Three modules slide on this floor, and their locks pull on it. Datum: x = 0 mid-width, y = 0 at the mouth, sliding face z = 2.55 mm; the board's film tops out at z 2.10.
- Side walls: outer faces x ±21.5, 0.25 thick, cut back to z 2.95 over y 6.2 to 30.6. Upward-facing catches, 1.8 wide, at y 11.4 and 24.1, z 5.85. Wall pins, 2 wide, at y 16.3 and 26.3.
- Contact strips cover the walls to y 6.2.
- Dividers, 0.25 thick, x ±7.125: pins 2 long at y 11.3, 21.3, 31.3; pegs 1.5 long at y 2.5, 8.5, 14, 18, 28.5.
- Latches at x 0 and ±14.25, 0.35 thick: foot 11 wide, y 13.2 to 18.2, corners 0.8; tongue 8 wide at the foot, 5.6 near the mouth, swinging through the floor. Each pulls 90 N forward.
- Ground holes, 0.85: y 34.3, x −19 to 19 by 4.75.
- Connectors start at y 38.4.

Yearly need: 200,000.

The 90 N pulls settle the middle of this part. Each latch foot gets a seat cut right through the sheet, so it lies in the floor's own plane, and its shoulders push on 2 × 1.3 × 0.25 = 0.65 mm² of projected edge, about 140 MPa. In front of the seat an opening, 6.8 wide at the mouth, lets the tongue swing.

The sheet is 0.25 nickel silver, formed in a progressive die. A flange folds up outside each wall, starting at y 6.5 to clear the contact strips. Its two windows snap over the catches. The folds are interrupted where the wall pins come down. Ledges at the front and rear reach under the walls.

Slots take the dividers' pins and pegs, with 0.1 of play along a peg.

The floor ends at y 33.9, ahead of the connectors, and turns down into nine ground pins. No wall stands above them to push on, so they are plain, 0.6 wide, and enter the holes without force.

The part in CadQuery (millimetres):

```python
"""Floor."""

import math

import cadquery as cq

PORT_W = 14
T, R = 0.25, 0.3  # the sheet, and its inside bend radius
PITCH = PORT_W + T
BAYS = (-PITCH, 0, PITCH)
DIVIDERS = (-PITCH / 2, PITCH / 2)
SIDE = 1.5 * PITCH + T / 2  # outer face of a side wall
BOARD = 2.05  # face of the host board
FLOOR = BOARD + 0.5
RELIEF, CORNER = 0.3, 0.15
PLAY = 0.1
PIN_R = 0.25
SHOULDER = 2
EMI_W, EMI_TIP = 0.6, 0.6
SIDE_PINS, SIDE_EMI = [16.3 + 10 * k for k in range(4)], 34.3
DIVIDER_PINS = [11.3 + 10 * k for k in range(4)]
GROUND_PINS = [k * PITCH / 3 for k in range(-4, 5)]  # plain pins under the floor's end, ahead of the connectors
SEAM = 0.02  # between a latch's foot and its seat, at the sides and the rear
NOTCH_H, NOTCH_W = 0.7, 0.4
RAMP_L = 1.5
WINDOW_PLAY = 0.25
CATCH_PLAY = 0.05
CATCHES, CATCH_Z, CATCH_W = (11.4, 24.1), 5.1, 1.8  # ramps for the floor's flanges
FLOOR_END = SIDE_EMI - R - T / 2
FLOOR_PIN_TOP = FLOOR - T - R
FOLD_X = SIDE - R
FLANGE_FRONT, FLANGE_STEP, FLANGE_END, STEP_TOP, FLANGE_TOP = 6.5, 9.1, 30.2, 4.1, 7.3
FOLDS = ((FLANGE_FRONT, 12.5), (20.2, 22.5), (29.2, FLANGE_END))  # where a flange hangs on the floor
LIP_H = 0.4  # low lips between the folds, on both sides of a pin's shoulder
LIPS = [span for (_, a), pin, (b, _) in zip(FOLDS, SIDE_PINS, FOLDS[1:])
        for span in ((a + NOTCH_W, pin - SHOULDER / 2 - PLAY), (pin + SHOULDER / 2 + NOTCH_W, b - RELIEF))]
LEDGES = ((0, FLANGE_FRONT - RELIEF), (FLANGE_END + NOTCH_W, SIDE_EMI - EMI_W))  # on which the side walls stand
TAB_W = 1.5
PIN_SLOT = 0.45
SLOT_R = 0.1
FLOOR_PEGS = (2.5, 8.5, 14, 18, 28.5)
PEG_SLOT = T + 0.05
LATCH_ROOT, ROOT_W, LATCH_END, FOOT_W, FOOT_R = 13.2, 8, 18.2, 11, 0.8  # the shoulders of the foot bear on the floor
LATCH_GAP, GAP_L, LATCH_SLIT = 6.8, 6, 0.2  # the floor's opening at the mouth, and where it begins to follow the tongue


def patch(sheet, u0, u1, v0, v1, r=0):
    """A rectangle between its edges, as thick as the sheet."""
    plate = sheet.center((u0 + u1) / 2, (v0 + v1) / 2).rect(abs(u1 - u0), abs(v1 - v0)).extrude(T)
    if r:
        plate = plate.edges(cq.selectors.ParallelDirSelector(sheet.plane.zDir)).fillet(r)
    return plate


def bend(plane, u, v, way):
    """Section of a quarter bend about (u, v), from above (way 1) or below (way -1) to the +u side."""
    outer, inner, s = R + T, R, math.sqrt(0.5)
    return (
        plane.moveTo(u, v + way * outer)
        .threePointArc((u + s * outer, v + way * s * outer), (u + outer, v))
        .lineTo(u + inner, v)
        .threePointArc((u + s * inner, v + way * s * inner), (u, v + way * inner))
        .close()
    )


def mirrored(half):
    """An outline from the corners of its right half."""
    return [*half, *[(-u, v) for u, v in reversed(half)]]


def window(sheet, u, v, width):
    """Opening whose +v edge catches on the free end of a ramp."""
    return patch(sheet, u - width / 2 - WINDOW_PLAY, u + width / 2 + WINDOW_PLAY,
                 v - RAMP_L / 2 - WINDOW_PLAY, v + RAMP_L / 2 + CATCH_PLAY, CORNER)


def slots(sheet, points, width, length):
    return sheet.pushPoints(points).rect(width, length).extrude(T).edges("|Z").fillet(SLOT_R)


def floor_plate():
    """With an opening for each latch, and a seat for its foot."""
    sheet = cq.Workplane("XY", origin=(0, 0, FLOOR - T))
    opening = [(LATCH_GAP / 2, 0), (LATCH_GAP / 2, GAP_L), (ROOT_W / 2 + LATCH_SLIT, LATCH_ROOT)]
    plate = patch(sheet, T / 2 - FOLD_X, FOLD_X - T / 2, 0, FLOOR_END, CORNER)
    for a, b in LEDGES:
        plate = plate.union(patch(sheet, -SIDE, SIDE, a, b, CORNER))
    for a, b in (*FOLDS, *LIPS):
        plate = plate.union(patch(sheet, -FOLD_X, FOLD_X, a, b))
    for x in BAYS:
        plate = plate.cut(sheet.center(x, 0).polyline(mirrored(opening)).close().extrude(T))
        plate = plate.cut(patch(sheet, x - FOOT_W / 2 - SEAM, x + FOOT_W / 2 + SEAM, LATCH_ROOT, LATCH_END + SEAM, FOOT_R))
    pins = [(x, y) for x in DIVIDERS for y in DIVIDER_PINS if y < FLOOR_END]
    pegs = [(x, y) for x in DIVIDERS for y in FLOOR_PEGS]
    plate = plate.cut(slots(sheet, pins, PIN_SLOT, SHOULDER + 2 * PLAY))
    return plate.cut(slots(sheet, pegs, PEG_SLOT, TAB_W + PLAY))


def flange():
    """In y and z, with the lips under it."""
    sheet = cq.Workplane("YZ", origin=(SIDE, 0, 0))
    plate = patch(sheet, FLANGE_FRONT, FLANGE_END, FLOOR + NOTCH_H, STEP_TOP, R)
    plate = plate.union(patch(sheet, FLANGE_STEP, FLANGE_END, FLOOR + NOTCH_H, FLANGE_TOP, R))
    for a, b in FOLDS:
        plate = plate.union(patch(sheet, a, b, FLOOR + R, STEP_TOP - R))
    for a, b in LIPS:
        plate = plate.union(patch(sheet, a, b, FLOOR + R, FLOOR + LIP_H))
    for y in CATCHES:
        plate = plate.cut(window(sheet, y, CATCH_Z, CATCH_W))
    return plate


side = flange()
for a, b in (*FOLDS, *LIPS):
    side = side.union(bend(cq.Workplane("XZ", origin=(0, a, 0)), FOLD_X, FLOOR + R, -1).extrude(a - b))

floor = floor_plate().union(side).union(side.mirror("YZ"))

# EMI pins, bent down from the rear edge; they are plain, as no wall stands over them to press them in
for x in GROUND_PINS:
    floor = floor.union(
        bend(cq.Workplane("YZ", origin=(x - EMI_W / 2, 0, 0)), FLOOR_END, FLOOR_PIN_TOP, 1).extrude(EMI_W)
    )
emi_pins = (
    cq.Workplane("XZ", origin=(0, SIDE_EMI + T / 2, 0))
    .pushPoints([(x, (EMI_TIP + FLOOR_PIN_TOP) / 2) for x in GROUND_PINS])
    .rect(EMI_W, FLOOR_PIN_TOP - EMI_TIP)
    .extrude(T)
    .edges("|Y and <Z")
    .fillet(PIN_R)
)
floor = floor.union(emi_pins)

result = floor
```
